Flat carton blanks stand on edge in a magazine that slopes 25 degrees down to its mouth. This part carries and guides one side of the stack, and is shifted sideways to suit the blank's width. A fixed guide carries the other side.

Measured up the slope from the mouth, the stack is up to 870 mm long and weighs 1500 N, half of it on this part. It rests on the lower edges of the blanks and slides down by itself. At the mouth those edges must be held back until the blank is pulled out.

Two lugs, 6 mm thick, carry the part from its outer side, one centred at 200 mm and one at about 870 mm. They reach 45 mm above the blanks' lower edges. People drop bundles in by hand. 60 a year.

Blanks need a floor, a side and a stop, and one bent sheet can give all three. I use 4 mm S235: a ledge that reaches 38 mm under the blanks and an upstand 100 mm high beside them, 1100 mm long. At the mouth the ledge turns up into a lip whose top stands 21 mm above it.

Half the stack is 750 N, or 680 N square to the slope: 0.78 N per mm. Between the lugs that bends the angle with at most 0.78 x 670² / 8 = 44 N m, about 4 MPa. The thickness is there for dropped bundles and to keep the long edge straight when the lugs are welded on.

The upstand's outer face is flat, so both lugs weld to it directly. Cut edges are broken 0.3 mm, for hands and so that the board doesn't catch, and the guide is powder coated.

The part in CadQuery (millimetres):

```python
"""Moving guide."""

import math
import cadquery as cq

EDGE_BREAK = 0.3  # on the cut edges of pieces too large to tumble
GUIDE_T = 4
GUIDE_H = 100
LEDGE = 38
LIP = 12
GUIDE_L = 1100


def bend_radius(t):
    return t if t <= 2 else t + 1 if t < 6 else t + 2


def brushed(sheet, cut_faces):
    """That sheet with its cut edges broken on both faces."""
    edges = sheet.faces(cut_faces).edges()
    # the short edges across the thickness stay square
    return edges.filter(lambda e: e.Length() > GUIDE_T + 0.01).chamfer(EDGE_BREAK)


def make_moving_guide():
    """An angle: the blanks stand on its ledge, and a lip at the mouth keeps their lower edge."""
    r = bend_radius(GUIDE_T)
    edge = GUIDE_T + r

    angle = (
        cq.Workplane("XZ", origin=(0, edge, 0))
        .moveTo(-GUIDE_T, GUIDE_H)
        .lineTo(-GUIDE_T, r)
        .tangentArcPoint((r, -GUIDE_T), relative=False)
        .lineTo(LEDGE, -GUIDE_T)
        .lineTo(LEDGE, 0)
        .lineTo(r, 0)
        .tangentArcPoint((0, r), relative=False)
        .lineTo(0, GUIDE_H)
        .close()
        .extrude(-GUIDE_L)
    )
    angle = brushed(angle, "<Y or >Y or >Z or >X")

    # the lip and its bend, clear of the angle's own bend
    width = LEDGE - edge - 1
    middle = r * math.sqrt(0.5)
    lip = (
        cq.Workplane("YZ", origin=(LEDGE - width, 0, 0))
        .moveTo(0, LIP + edge)
        .lineTo(0, r)
        .tangentArcPoint((edge, -GUIDE_T), relative=False)
        .lineTo(edge, 0)
        .threePointArc((edge - middle, r - middle), (GUIDE_T, r))
        .lineTo(GUIDE_T, LIP + edge)
        .close()
        .extrude(width)
    )
    lip = brushed(lip, "<X or >X or >Z")

    # the flat root of the lip, where the broken edges run out
    root = (
        cq.Workplane("XY", origin=(LEDGE - width, edge, -GUIDE_T))
        .box(width, 10, GUIDE_T, centered=False)
        .edges("|Y and >X")
        .chamfer(EDGE_BREAK)
    )
    return angle.union(root).union(lip)


result = make_moving_guide()
```
